- End stop for the waist and shoulder of a robot arm. A rubber sleeve, made to suit, goes over it.
- It is fixed to a machined iron boss, reached only from the post's free end. The thinnest boss is 21 mm.
- Shoulder: the arm strikes the post between 18 and 43 mm above its seat. The drive's peak and the arm's weight can push with 25 kN, which must not bend it for good.
- Waist: two such posts point at each other at the same radius, from seats 88.5 mm apart, and must overlap by at least 15 mm.
- A run-in at full speed brings up to 285 J. The post may then bend, but the boss must survive, and a technician must be able to swap the post.
- 1,200 a year.

25 kN in the middle of the contact, 30 mm up, is about 750 N m. A 22 mm shank has a section modulus of 1,045 mm³, so the stress is 720 MPa. That calls for quenched and tempered 42CrMo4, turned from bar in one piece.

The shank is 54 mm long, so two facing posts overlap by 2 × 54 − 88.5 = 19.5 mm.

An M20 × 1.5 stud, 18 mm long, screws into the boss and fits the thinnest one. A 30 mm collar seats on the face and takes the tilting: 750 N m over 15 mm pulls the stud with 50 kN, or 203 MPa on its 17.7 mm relief. The shank yields fully near 1,330 N m, where the stud sees about 360 MPa, so the shank gives first.

A 12 mm hexagon socket in the tip takes the key. Its hole ends 20 mm down, which leaves the highly bent root solid.

CAD program (OpenSCAD, mm):

```openscad
// Stop post.

$fn = 96;
eps = 0.01;

LEAD = 0.5;

POST_D = 22;
POST_L = 54;
POST_COLLAR = [30, 3];    // diameter, height
POST_RELIEF = [17.7, 3];  // diameter, height
POST_RECESS = [16, 4];    // diameter, depth
POST_HEX = 12;            // across flats, and depth
POST_STUD = [20, 18];     // thread, length
SLEEVE_Z = POST_COLLAR[1] + 1;

C = LEAD;
STUD_R = POST_STUD[0] / 2;
POST_SOCKET_Z = POST_L - POST_RECESS[1];
POST_DRILL_Z = POST_SOCKET_Z - POST_HEX - 4;  // room for the broach's chips

// (radius, z)
STOP_POST = [
    [0, -POST_STUD[1]],
    [STUD_R - 1, -POST_STUD[1]],
    [STUD_R, 1 - POST_STUD[1]],
    [STUD_R, -POST_RELIEF[1]],
    [POST_RELIEF[0] / 2, -POST_RELIEF[1]],
    [POST_RELIEF[0] / 2, 0],
    [POST_COLLAR[0] / 2, 0],
    [POST_COLLAR[0] / 2, POST_COLLAR[1]],
    [POST_D / 2 + 1, POST_COLLAR[1]],
    [POST_D / 2, SLEEVE_Z],
    [POST_D / 2, POST_L - C],
    [POST_D / 2 - C, POST_L],
    [POST_RECESS[0] / 2, POST_L],
    [POST_RECESS[0] / 2, POST_SOCKET_Z],
    [POST_HEX / 2 - 0.1, POST_SOCKET_Z],
    [POST_HEX / 2 - 0.1, POST_DRILL_Z],
    [0, POST_DRILL_Z]
];

module post_socket(length) {
    translate([0, 0, length - POST_RECESS[1] - POST_HEX])
        cylinder(r = POST_HEX / 2 / cos(30), h = POST_HEX + eps, $fn = 6);
}

difference() {
    rotate_extrude() polygon(STOP_POST);
    post_socket(POST_L);
}
```
